- Lower half of a straight folding arm that carries a drone's rotor and its lying motor. Datum: rotor axis, x outward along the arm, z up from the belly.
- Fold axis x = −47: a 4.8 mm post up to z = 4.6 on a pad at z = 1.3. The arm turns 113°.
- A spring nose at z = 1.3 to 3.4 presses toward this axis with 3 to 8 N, from 157° (open) and 270° (stowed), counted from +x. It must keep the arm against its stops.
- Motor 8.5 × 20 mm, axis z = 8.7, front face x = −6.4; behind it an O-ring of 1.5 mm cord, then leads.
- Bronze bush 3 × 2 mm on the rotor axis, from z = 4.4.
- Upper half (the cap) from z = 10.4, with 2.8 mm screw bosses down to z = 7.8 at x = 5.35 and −32.5; screws 1.4 mm. It holds the shaft's second bush and has air slots over the motor. Four keys, 1.6 mm long, reach down inside the side walls to z = 7.8, at x = −3.6 and −30.6 and y = ±3.4 to ±4.24; the front two must put the bushes in line.
- Guard's T-shaped tongue, 7.7 and 4.3 mm wide, enters from above at x = 6.8 to 8.8. Its two springy barbs stand 0.3 mm out past the slot's sides and catch just under z = 6.4.
- Rotor reaction 4.8 mN·m. Stowed width at most 10.6 mm. The motor needs air. 50,000 a year.

Motor, O-ring and bush are laid in from above, so the tray is an open trough, 10.2 mm wide with 0.8 mm walls. It is moulded in PA6-GF30 and fed from the root, which lays the fibres along the arm.

Under the root an 8 mm trunnion turns on the pad and the post. It has two V-notches for the spring nose, at 155° and 272°. Each lies 2° past its stop, so the nose never quite centres and keeps pushing the arm home against the rotor's reaction. This makes the tray handed.

The can lies in two narrow cradles between a front stop and a wall that squeezes the O-ring to 1.15 mm. The ring keeps the can forward and stops it turning. Six outlets in the floor let air pass along the can.

Six crush ribs grip the bush and take up the moulding's scatter. The screw heads sit in wells from below. The T-slot at the tip runs through from top to bottom and widens at its lower end, where a guard's barbs can catch.

The model, in CadQuery:

```python
"""Rear tray right."""

from math import asin, cos, radians, tan
import cadquery as cq

FLOOR_R = 0.4
DRAFT = 0.6
SMALL_CLEAR = 1.6
SMALL_HEAD_ROOM = 3.0
SMALL_BOSS = 3.0
ARM_W = 10.2
ARM_Z0 = 3.6
ARM_SEAM_Z = 10.4
ARM_Z1 = 13.8
ARM_WALL = 0.8
REAR_REACH = 47
REAR_SWEEP = 23
REAR_FOLD = 113
ARM_END, SLOT_END, CHEEK_END, TIP_R = 6.8, 7.9, 8.8, 3.2
TONGUE_W = 7.8
THROAT_W = 4.4
VENT_L = 4.8
VENT_X = -18
OUTLETS, OUTLET_PITCH, OUTLET_W = 6, 2.3, 1.3  # under the motor
ARM_SCREW_XS, ARM_SEAT_Z, ARM_BOSS_Z = (5.35, -32.5), 6.6, 7.8
POST_D = 4.8
POST_Z = 4.6
PAD_Z = 1.3
HEEL_D, HEEL_NOTCH_W, HEEL_NOTCH_R, HEEL_BIAS = 8, 2, 3.45, 2  # lower trunnion; its V-notches lie 2 degrees past the stops
RUN_FIT = 0.2
MOTOR_D = 8.5
MOTOR_L = 20
MOTOR_X = -6.4
AXIS_Z = (ARM_Z0 + ARM_Z1) / 2
CRADLE_XS, CRADLE_W = (-8.5, -25.3), 5.2  # narrow, so that air passes along the can in the arm's four corners
KEY_X, KEY_L = -3.6, 1.6
MOTOR_RING_ROOM = 1.15
LEAD_SLOT_W = 3.8
BUSH_D = 3
BUSH_L = 2
BUSH_BOSS = 4.8
BUSH_RIBS, BUSH_RIB_D, BUSH_PRESS = 6, 0.9, 0.04
LOWER_BUSH_Z = ARM_Z0 + ARM_WALL
CLIP_BARB = 0.3
CLIP_HOLD = 60
CLIP_Z = 6.4


def block(x0, x1, width, z0, z1, draft=0):
    """A block astride the arm's centre line; it narrows upwards by the draft."""
    return cq.Workplane(origin=((x0 + x1) / 2, 0, z0)).rect(x1 - x0, width).extrude(z1 - z0, taper=draft)


def turned(profile, at=(0, 0)):
    """Revolves a profile of (radius, z) about an upright axis."""
    return cq.Workplane("XZ", origin=(*at, 0)).polyline(profile).close().revolve(360, (0, 0), (0, 1))


def from_seam():
    """A workplane on the seam that looks down into the arm."""
    return cq.Workplane(cq.Plane((0, 0, ARM_SEAM_Z), (1, 0, 0), (0, 0, -1)))


def arm_prism(inset, end, corner_r, depth):
    """The arm's outline, less an inset, drafted down from the seam."""
    half = ARM_W / 2 - inset
    return (
        from_seam()
        .moveTo(-REAR_REACH, -half)
        .lineTo(end - corner_r, -half)
        .tangentArcPoint((end, corner_r - half), relative=False)
        .lineTo(end, half - corner_r)
        .tangentArcPoint((end - corner_r, half), relative=False)
        .lineTo(-REAR_REACH, half)
        .threePointArc((-REAR_REACH - half, 0), (-REAR_REACH, -half))
        .close()
        .extrude(depth, taper=DRAFT)
    )


def guard_slot():
    """The T-slot in an arm's tip."""
    w, n = TONGUE_W / 2, THROAT_W / 2
    half = [(ARM_END, -w), (SLOT_END, -w), (SLOT_END, -n), (CHEEK_END + 1, -n)]
    points = half + [(x, -y) for x, y in half[::-1]]
    return from_seam().polyline(points).close().extrude(ARM_SEAM_Z - ARM_Z0, taper=DRAFT)


def slot_half(width, z):
    """Half a width of the T-slot at height z."""
    return width / 2 - (ARM_SEAM_Z - z) * tan(radians(DRAFT))


def barb_slope(out):
    """A point (y, z) of the face on which a guard's barb catches, so far out from the T-slot's side."""
    return (slot_half(TONGUE_W, CLIP_Z) + out, CLIP_Z - out / tan(radians(CLIP_HOLD)))


def clip_ledges():
    """The T-slot widens at its lower end; the guard's barbs catch under the slopes."""
    deepest = barb_slope(CLIP_BARB + 0.05)
    half = [(deepest[0] + 0.03, ARM_Z0), deepest, barb_slope(-0.2)]
    points = half + [(-y, z) for y, z in half[::-1]]
    return (
        cq.Workplane("YZ", origin=(ARM_END + 0.02, 0, 0))
        .polyline(points)
        .close()
        .extrude(SLOT_END - ARM_END - 0.04)
    )


def bush_seat(mouth, bottom):
    """A blind seat whose crush ribs take up the moulding's scatter."""
    r, lead = (BUSH_D + 0.1) / 2, 0.15
    seat = turned([(0, bottom), (r, bottom), (r, mouth - lead), (r + lead, mouth), (0, mouth)])
    ribs = (
        cq.Workplane(origin=(0, 0, bottom))
        .polarArray((BUSH_D - BUSH_PRESS + BUSH_RIB_D) / 2, 0, 360, BUSH_RIBS)
        .circle(BUSH_RIB_D / 2)
        .extrude(mouth - 0.2 - bottom)
        .faces(">Z")
        .edges()
        .chamfer(lead)
    )
    return seat.cut(ribs)


root, inner, floor = (-REAR_REACH, 0), ARM_W / 2 - ARM_WALL / 2, ARM_Z0 + ARM_WALL
screws = [(x, 0) for x in ARM_SCREW_XS]

skin = arm_prism(0, CHEEK_END, 0.8, ARM_SEAM_Z - ARM_Z0).faces("<Z").edges().fillet(0.5)
# a drafted hollow, rounded where its walls meet its floor
hollow = (
    arm_prism(ARM_WALL, ARM_END - ARM_WALL, TIP_R - ARM_WALL, ARM_SEAM_Z - floor)
    .faces("<Z")
    .edges()
    .fillet(FLOOR_R)
)
shell = skin.cut(hollow)

# lower trunnion, with a V-notch for the detent open and one folded
heel = (
    cq.Workplane(origin=(*root, PAD_Z))
    .circle(HEEL_D / 2)
    .extrude(ARM_Z0 - PAD_Z)
    .faces("<Z")
    .edges()
    .chamfer(0.4)
)
mouth = HEEL_D / 2 * cos(asin(HEEL_NOTCH_W / HEEL_D))
flank = [(r, HEEL_NOTCH_W / 2 + r - mouth) for r in (HEEL_NOTCH_R, HEEL_D / 2 + 0.5)]
notch = (
    cq.Workplane(origin=(0, 0, PAD_Z))
    .polyline(flank + [(r, -w) for r, w in flank[::-1]])
    .close()
    .extrude(ARM_Z0 - PAD_Z)
)
for angle in (180 - REAR_SWEEP - HEEL_BIAS, 180 - REAR_SWEEP + REAR_FOLD + HEEL_BIAS):
    heel = heel.cut(notch.rotate((0, 0, 0), (0, 0, 1), angle).translate((*root, 0)))
shell = shell.union(heel)
shell = shell.union(
    cq.Workplane(origin=(*root, floor))
    .circle((POST_D + RUN_FIT + 2 * ARM_WALL + 0.1) / 2)
    .extrude(POST_Z + 0.3 + ARM_WALL - floor)
)

# motor cradles, the can's front stop, and the wall behind its ring with a slot for the leads
can = cq.Workplane("YZ", origin=(MOTOR_X, 0, AXIS_Z)).circle(MOTOR_D / 2 - 0.02).extrude(-MOTOR_L)
for x in CRADLE_XS:
    shell = shell.union(block(x - 0.45, x + 0.45, CRADLE_W, floor, AXIS_Z - 3.45).cut(can))
shell = shell.union(block(MOTOR_X, MOTOR_X + 0.9, CRADLE_W, floor, AXIS_Z - 2.2))
back = MOTOR_X - MOTOR_L - MOTOR_RING_ROOM
shell = shell.union(block(back - 1, back, 2 * inner, floor, ARM_SEAM_Z - 0.2, DRAFT))
shell = shell.cut(block(back - 1.1, back + 0.1, LEAD_SLOT_W, AXIS_Z - 0.6, ARM_SEAM_Z))

# outlets of the air that the propeller drives in at the cap's slots
shell = shell.cut(
    cq.Workplane(origin=(VENT_X, 0, ARM_Z0))
    .rarray(OUTLET_PITCH, 1, OUTLETS, 1)
    .rect(OUTLET_W, VENT_L)
    .extrude(ARM_WALL)
)

# ribs that take the cap's front keys between them, and so put the two bushes in line
shell = shell.union(
    cq.Workplane(origin=(KEY_X, 0, floor))
    .rarray(KEY_L - 0.04 + 0.9, 2 * inner - 1.3, 2, 2)
    .rect(0.9, 1.3)
    .extrude(AXIS_Z + 0.5 - floor, taper=DRAFT)
)

# seat of the lower bush
bush_top = LOWER_BUSH_Z + BUSH_L - 0.1
shell = shell.union(cq.Workplane(origin=(0, 0, floor)).circle(BUSH_BOSS / 2).extrude(bush_top - floor))
shell = shell.union(block(0, ARM_SCREW_XS[0], 2.8, floor, LOWER_BUSH_Z + BUSH_L - 0.3))
shell = shell.cut(bush_seat(bush_top, LOWER_BUSH_Z))

# screw wells
shell = shell.union(
    cq.Workplane(origin=(0, 0, floor))
    .pushPoints(screws)
    .circle((SMALL_HEAD_ROOM + 0.1 + 2 * ARM_WALL) / 2)
    .extrude(ARM_BOSS_Z - floor, taper=DRAFT)
)
shell = shell.cut(
    cq.Workplane(origin=(0, 0, ARM_SEAT_Z))
    .pushPoints(screws)
    .circle(SMALL_CLEAR / 2)
    .extrude(ARM_BOSS_Z - ARM_SEAT_Z)
)
shell = shell.cut(block(ARM_SCREW_XS[0], SLOT_END, SMALL_BOSS, ARM_BOSS_Z, ARM_SEAM_Z))

# What opens to an arm's underside: two screw wells and the socket for the post.
shell = shell.cut(
    cq.Workplane(origin=(0, 0, ARM_Z0))
    .pushPoints(screws)
    .circle((SMALL_HEAD_ROOM + 0.1) / 2)
    .extrude(ARM_SEAT_Z - ARM_Z0, taper=DRAFT)
)
shell = shell.cut(block(ARM_SCREW_XS[0], ARM_END + 0.5, 2.6, ARM_Z0, ARM_SEAT_Z, DRAFT))
socket_r, socket_top = (POST_D + RUN_FIT) / 2, POST_Z + 0.3
socket_end = socket_r - (socket_top - PAD_Z) * tan(radians(DRAFT))
shell = shell.cut(
    turned(
        [
            (0, PAD_Z),
            (socket_r + 0.3, PAD_Z),
            (socket_r, PAD_Z + 0.3),
            (socket_end, socket_top),
            (0, socket_top),
        ],
        root,
    )
)

shell = shell.cut(guard_slot())
shell = shell.cut(clip_ledges())

result = shell
```
